The battery of a small quadcopter slides about on its smooth deck in hard turns. Design what goes between them; we build 3,000 craft a year. Datum: on the deck's top face under the middle of the pack, x right, y forward, mm.

The deck is 24.8 wide there. The pack is 58 x 30, weighs 58 g and lies centred, held down by a 13.5 wide strap at y -5. In a 3 g turn it pushes sideways with 1.7 N. Screw heads, 3.5 across and 1.2 high, stand under the pack at (±10.7, 29) and (±10.7, -24.2), and must not dent its soft skin. With the pack off, a USB plug of 10.6 (x) by 8.5 (y) has to pass at (0.5, 18.3). The part must stay on the deck when packs are changed.

Grip and a soft bed are wanted, so this is a piece of rubber sheet, die-cut and stuck to the deck with its own adhesive. The strap's pressure and the rubber's friction then hold the pack against the 1.7 N.

I take 3 mm sheet, which lifts the pack 1.8 mm above the 1.2 mm screw heads and leaves something for the strap to squeeze. The length follows from what must stay clear: the rear screw heads end at y = -22.45 and the USB plug begins at y = 14.05. A 35 mm pad from -22 to 13 fits between them. At 22 mm wide it stays inside the deck's edges, where the strap would otherwise rub it.

Two openings of 12 x 11 mm take out more than a quarter of the rubber. The corners have a 3 mm radius, so they do not peel when a pack is pulled off.

The model, in build123d:

```python
"""Battery pad. Its origin is the middle of its underside, which lies at (0, -4.5) on the deck."""

from build123d import *

MAT_SIZE = (22, 35, 3)
MAT_CORNER = 3
MAT_SLOT = (12, 11)
MAT_SLOT_Y = 8

with BuildPart() as pad:
    with BuildSketch():
        RectangleRounded(*MAT_SIZE[:2], MAT_CORNER)
        with GridLocations(0, 2 * MAT_SLOT_Y, 1, 2):
            SlotOverall(*MAT_SLOT, rotation=90, mode=Mode.SUBTRACT)
    extrude(amount=MAT_SIZE[2])

result = pad.part
```
